- Holds the moving end of a small cable chain behind a router's carriage.
- Datum: an M5 bolt through the carriage's upright rear plate, at the plate's rear face.
- Chain end: fixed by a vertical M5 screw, 21.5 mm behind the plate and in line with the bolt. It stands on a 10 mm round spacer, whose foot must rest 11.5 mm below the bolt's axis. A nut goes on from underneath.
- Room: a motor's side stands 9.8 mm to one side of the bolt.
- Load: allow 10 N at the chain's screw for weight and jerks, with constant back-and-forth motion.
- Quantity: 500 a year.

Two faces at right angles, each with one hole, make this a bent strip. I laser-cut it from 3 mm 5052-H32, which takes a bend of 3 mm inner radius without cracking, and fold it once.

The strip is 16 mm wide, so it clears the motor by 1.8 mm. The upright leg is 21 mm high with its hole 14.5 mm above the shelf's underside, which puts the shelf's top 11.5 mm below the bolt. The bolt's head then sits on flat metal, above the bend.

The shelf reaches 31 mm back, 9.5 mm past the chain's screw, so the spacer has full support. Both holes are 5.5 mm.

With 10 N at the screw, the bend sees 10 x 18.5 = 185 N mm on 16 x 3² / 6 = 24 mm³, about 8 MPa. That is low enough for endless small jerks.

CAD program (CadQuery, mm):

```python
"""Chain bracket. The upright leg's back lies on y = 0, the shelf's underside on z = 0."""

import cadquery as cq

CELL = 20
M5_CLEAR = 5.5
B625 = (5, 8.5, 16, 5)  # bore, inner ring, outside, width
SHIM = (5.3, 10, 1)
STACK = 2 * B625[3] + SHIM[2]
SPACER_L = 6
STAND_OFF = SPACER_L + SHIM[2] + STACK / 2  # plate to the middle of the wheel
GANTRY_Y = 281
PLATE_T = 6
BEAM_AT = (21, 90)  # middle of the doubled beam
REAR_BEAM_AT = (71, 56)
BEAM_Y = GANTRY_Y + BEAM_AT[0]
REAR_BEAM_Y = GANTRY_Y + REAR_BEAM_AT[0]
CHAIN_HOLE = (38, 65)
REAR_PLATE_Y = BEAM_Y + CELL / 2 + STAND_OFF + PLATE_T  # its rear face
LINK_H = 15
CHAIN_END = (-56, 67)  # first pin, on the carriage
CHAIN_BRACKET_T, CHAIN_BRACKET_W, CHAIN_BRACKET_H, CHAIN_BRACKET_L = 3, 16, 21, 31
CHAIN_BRACKET_HOLE = CHAIN_HOLE[1] - CHAIN_END[1] + LINK_H / 2 + SPACER_L + CHAIN_BRACKET_T

t = CHAIN_BRACKET_T
bracket = (
    cq.Workplane("YZ")
    .polyline([(0, 0), (CHAIN_BRACKET_L, 0), (CHAIN_BRACKET_L, t), (t, t), (t, CHAIN_BRACKET_H), (0, CHAIN_BRACKET_H)])
    .close()
    .extrude(CHAIN_BRACKET_W / 2, both=True)
    .edges("|X").edges(cq.selectors.NearestToPointSelector((0, t, t))).fillet(t)
    .edges("|X").edges(cq.selectors.NearestToPointSelector((0, 0, 0))).fillet(2 * t)
    .copyWorkplane(cq.Workplane("ZX", origin=(0, t, CHAIN_BRACKET_HOLE)))
    .hole(M5_CLEAR, t)
    .copyWorkplane(cq.Workplane("XY", origin=(0, REAR_BEAM_Y - REAR_PLATE_Y, t)))
    .hole(M5_CLEAR, t)
)

result = bracket
```
